This part joins a hose fitting to the side of a valve body and carries the ball's seat. We need 40,000 a year, for outdoor use. Datum: the shoulder that stops on the body.

Inward, the body has a 24.5 mm plain mouth 2.5 mm deep, its lead-in opening to 25.45 mm, then M24 x 1.5 to 12 mm. A 21.2 x 1.8 O-ring seals in the mouth. Neighbours leave 24 mm diameter free to 8.5 mm depth, narrowing to 21 mm from 10 mm to 13 mm; the stem's collar lies beyond. The seat, a plastic ring 18.04 mm in diameter and 4 mm long with a 10 mm bore, has its back 9 mm in and takes 5.8 kN; it must not spread.

Outward, provide a G3/8 female port to ISO 228 with 14 mm of full thread, and a flat for a 24 mm bonded washer, at most 19 mm out. The fitter holds the part with an open spanner. Oil at 400 bar pushes it outward with 19 kN.

Hexagon bar brings the spanner flats with it, so I turn the part from C45 hexagon and zinc plate it. The 26.9 mm stock takes a 27 spanner and covers the body's 25.45 mm lead-in; 24 mm stock would not. The hexagon is 15 mm long, with a flat 26.4 mm across for the washer.

A 21.7 mm neck behind the shoulder is both thread relief and O-ring groove, squeezing the ring by 22%. It is also the weakest section: the port's tap runs 1 mm into it, leaving 152 mm², so a 30 kN preload against the oil gives about 200 MPa.

The thread ends 9.3 mm in, with a 1 mm chamfer to clear the neighbours. From there a 20.5 mm cup carries on to 13 mm. Its 18 mm recess, 4 mm deep, holds the seat with 0.04 mm of press and encloses its full length, so the plastic cannot spread. A 10 mm bore runs through.

The model, in build123d:

```python
"""End adapter."""

from math import radians, tan
from build123d import *

BODY_L = 42
EDGE = 0.3
BORE = 10  # DN10
DRILL_POINT = 140  # carbide drills
SPIGOT_D = 24
SPIGOT_L = 9.3
GLAND_L = 2.5
END_AF, END_HEX_L = 26.9, 15  # the stock size that a 27 spanner takes
HEX_CHAMFER, HEX_INSET = 30, 0.25
PORT_D = 16.66
PORT_L = 14
PORT_TAP_L = PORT_L + 2  # the lead of a bottoming tap lies beyond the full thread
PORT_CORE_D, PORT_CORE_L, PORT_MOUTH_D = 15.25, 18.1, 17.2  # countersink narrowed to lie inside a G3/8 bonded seal's lip
NECK_D, SPIGOT_CHAMFER = 21.7, 1  # thread relief, also the O-ring's groove
CUP_D, CUP_X = 20.5, 8  # the end adapter's cup encloses the whole seat
SEAT_D = 18
SEAT_T = 4


def drilled(d, depth):
    """Half section of a drilled hole's end, as (radius, height) below a face."""
    return [(d / 2, -depth), (0, -depth - d / 2 / tan(radians(DRILL_POINT / 2)))]


def turned(*points):
    """A solid of revolution about Z from its half section, as (radius, height)."""
    with BuildPart() as solid:
        with BuildSketch(Plane.XZ):
            Polygon(*points, align=None)
        revolve(axis=Axis.Z)
    return solid.part


def adapter(af, length):
    """Hexagon with its port above z = 0, threaded spigot below."""
    face_r, spigot_r = af / 2 - HEX_INSET, SPIGOT_D / 2
    crown = turned((0, 0), (af, 0), (af, length - (af - face_r) * tan(radians(HEX_CHAMFER))), (face_r, length), (0, length))
    spigot = turned((0, 0), (NECK_D / 2, 0), (NECK_D / 2, -GLAND_L), (spigot_r, -GLAND_L),
                    (spigot_r, SPIGOT_CHAMFER - SPIGOT_L), (spigot_r - SPIGOT_CHAMFER, -SPIGOT_L), (0, -SPIGOT_L))
    port = turned((0, 0), (PORT_MOUTH_D / 2, 0), (PORT_D / 2, (PORT_D - PORT_MOUTH_D) / 2), (PORT_D / 2, -PORT_TAP_L),
                  (PORT_CORE_D / 2, -PORT_TAP_L), *drilled(PORT_CORE_D, PORT_CORE_L))
    with BuildPart() as piece:
        with BuildSketch():
            RegularPolygon(af / 2, 6, major_radius=False)
        extrude(amount=length)
        add(crown, mode=Mode.INTERSECT)
        add(spigot)
        with Locations((0, 0, length)):
            add(port, mode=Mode.SUBTRACT)
        Hole(BORE / 2)
    return piece.part


plain = adapter(END_AF, END_HEX_L)
cup_face = Plane.XY.offset(CUP_X - BODY_L / 2)
with BuildPart() as piece:
    add(plain)
    with BuildSketch(cup_face):
        Circle(CUP_D / 2)
    extrude(amount=BODY_L / 2 - CUP_X - SPIGOT_L)
    with BuildSketch(cup_face):
        Circle(SEAT_D / 2)
    extrude(amount=SEAT_T, mode=Mode.SUBTRACT)
    Hole(BORE / 2)
    chamfer(piece.edges().group_by(Axis.Z)[0], EDGE)

result = piece.part
```
